A round lid closes the cable room in a painting robot's elbow, and this seal goes under it. The centre of the opening is the datum.

The housing's machined face is a ring from Ø80 to Ø104. The lid is flat and Ø108. Six M4 screws on Ø94, evenly spaced, pull it down to a gap of 0.8 mm.

The room is held at 2 kPa above the booth, and a relief valve limits it to 10 kPa. Paint solvents reach the outer edge, and the lid is opened now and then for service. Order quantity is 300 a year.

Solvent at the edge rules out common rubbers such as NBR, so it is FKM sheet. Ketones swell FKM too, but they reach only the edge. 1 mm sheet in a 0.8 mm gap is squeezed by a fifth, enough for a few kilopascals on machined faces.

The ring is Ø106 outside and Ø80 inside. It covers the whole face, leaves the opening free and ends 1 mm inside the lid's edge. The six holes are Ø4.5. Inside them an unbroken band of 4.75 mm remains, and this is what seals: air that passes a screw hole has already crossed it.

Water-jet cutting needs no tool, which suits 300 a year, and the flat ring can be replaced whenever the lid comes off. A laser must not be used: it burns FKM at the cut, which gives off hydrogen fluoride, a poisonous and corrosive gas.

The model, in FreeCAD:

```python
"""Lid gasket."""

from math import cos, radians, sin
import FreeCAD as App
import Part
from FreeCAD import Vector

GASKET = 1  # FKM sheet, squeezed by a fifth
CLEARANCE = {3: 3.4, 4: 4.5, 5: 5.5, 6: 6.6, 8: 9, 10: 11}


def polar(r, angle, centre=(0, 0)):
    return Vector(centre[0] + r * cos(radians(angle)), centre[1] + r * sin(radians(angle)), 0)


def ring(d, count, start=None, centre=(0, 0)):
    """A bolt circle, by default half a step off the x axis."""
    return [polar(d / 2, (180 / count if start is None else start) + 360 * k / count, centre) for k in range(count)]


LUG_ROOM = 40
LID_D = 108

outer = Part.makeCylinder((LID_D - 2) / 2, GASKET)
inner = Part.makeCylinder(LUG_ROOM, GASKET)
screws = [Part.makeCylinder(CLEARANCE[4] / 2, 10, p) for p in ring(94, 6, 0)]

result = outer.cut([inner] + screws)
Part.show(result)
```
